Each fork of a driverless stacker is a steel channel, open below: 180 wide, 60 high, 8 thick. It ends square, 1,047 mm from the heel. Design the nose that closes it, leads it into a pallet and shelters a sensor.

Measured from the channel's end:

- The whole fork must stay within the pallet's 1,200 mm.
- The nose's top is level with the fork's.
- A photoelectric sensor, 52 long, 28 wide and 25 high, hangs under the top and looks forward. Its M4 x 30 screws come from below, through its full height, at 84 and 110 mm. Its lens is 16 mm below its seat and needs a 12 mm opening.
- The nose carries about 0.9 kN of the load, and a push of 3 kN if it meets a pallet block.

Volume is 400 a year.

A hollow nose with a sensor inside suggests bent sheet rather than a solid block. I cut it from 5 mm S235, which bends well, and fold down two sides and a front. The folds also make it stiff, so the small load is no concern. It is welded to the fork.

The nose is 138 mm long, which makes the fork 1,185 mm. Its width falls from 176 to about 130 mm, and its depth from 58 to 38 mm, so it finds the opening even when the truck comes in a little to one side.

The sensor's screws leave 5 mm above its body, exactly the sheet's thickness, so the holes are tapped there. The opening for the lens is 21 mm below the top: 5 of sheet and 16 of sensor. Front and side flanges run on past their bends to close the corners, but only from 13 mm below the top, where they leave a seam of about 2 mm to weld. Above that, the bends alone would leave each front corner open, about 15 x 17 mm seen from above, and its edges could catch on a pallet's boards. So a steel block 13 mm high, cut to the opening and bevelled for its weld, is welded into each corner on top of the flanges, and ground flush with the top and round like the bends.

CAD program (build123d, mm):

```python
"""Fork tip. Drawn on its top face, z downward."""

import math
from build123d import *

TIP_Y = 1810
FORK_H = 60
NOSE_Y = 1672
NOSE_T, NOSE_ROOT, NOSE_TIP, NOSE_H = 5, 88, 65, 38
NOSE_SENSOR_Y = 1774


def outline(points, plane=Plane.XY):
    """A sketch through points (x, y) or (x, y, corner radius)."""
    with BuildSketch(plane) as sketch:
        Polygon(*[p[:2] for p in points], align=None)
        for x, y, r in (p for p in points if len(p) > 2 and p[2]):
            fillet(sketch.vertices().sort_by_distance((x, y, 0))[0], r)
    return sketch.sketch


def plate(points, z0, z1, plane=Plane.XY, mode=Mode.ADD):
    extrude(outline(points, plane.offset(z0)), amount=z1 - z0, dir=plane.z_dir, mode=mode)


def boss(d, z0, z1, at=((0, 0),), plane=Plane.XY, mode=Mode.ADD):
    with Locations(*[plane.location * Pos(x, y, (z0 + z1) / 2) for x, y in at]):
        Cylinder(d / 2, abs(z1 - z0), mode=mode)


def hole(d, z0, z1, at=((0, 0),), plane=Plane.XY):
    boss(d, z0, z1, at, plane, Mode.SUBTRACT)


def flange(base, a, b, t, r, angle, points):
    """Folds a flange up from the edge a-b of the sheet that lies on base, outward being left of a-b. points is its outline, with x from a; gives its plane."""
    a, b, up = base.from_local_coords(a), base.from_local_coords(b), base.z_dir
    axis = Axis(a + up * (t + r), b - a)
    revolve(Face(Wire.make_polygon([a, b, b + up * t, a + up * t])), axis, angle)
    normal = up.rotate(Axis((0, 0, 0), b - a), angle)
    plane = Plane(axis.position - normal * (t + r), b - a, normal)
    plate(points, 0, t, plane)
    return plane


SENSOR_HOLES = ((-18, 0), (8, 0))

t, bend, long = NOSE_T, 2 * NOSE_T, TIP_Y - NOSE_Y
a, b = (NOSE_TIP - bend + 2, long - bend - 7), (NOSE_ROOT - bend, 0)
side, end = math.dist(a, b), NOSE_TIP - bend - 4

# A block closes each front corner above the flanges' extensions; it is drawn as welded in and ground
lean = (b[0] - a[0]) / a[1]
root = (end, a[1] - (a[0] - end) * lean)  # the sheet's edge at the block is square to the side's bend
rim = (a[0] + bend * a[1] / side, a[1] + bend * (b[0] - a[0]) / side)
with BuildPart() as block:
    plate([root, rim, (rim[0] - (long - rim[1]) * lean, long), (end, long)], 0, bend + 3)
    fillet(block.edges().group_by(Axis.Z)[0].sort_by(Axis.Y)[-2:], bend)  # front and side, round like the bends
with BuildPart() as part:
    plate([(0, 0), b, a, root, (end, long - bend), (0, long - bend)], 0, t)
    flange(Plane.XY, a, b, t, t, 90, [(0, 0), (side, 0), (side, FORK_H - bend - 2), (side - 50, FORK_H - bend - 6), (-14, NOSE_H - bend), (-14, 3), (0, 3)])
    face = flange(Plane.XY, (0, long - bend), (end, long - bend), t, t, 90, [(0, 0), (end, 0), (end, 3), (end + 7, 3), (end + 7, NOSE_H - bend), (0, NOSE_H - bend)])
    add(block.part)
    mirror(about=Plane.YZ)
    hole(12, 0, t, [(0, 11)], face)  # the sensor looks through
    hole(4, 0, t, [(0, NOSE_SENSOR_Y - NOSE_Y + u) for u, _ in SENSOR_HOLES])

result = part.part
```
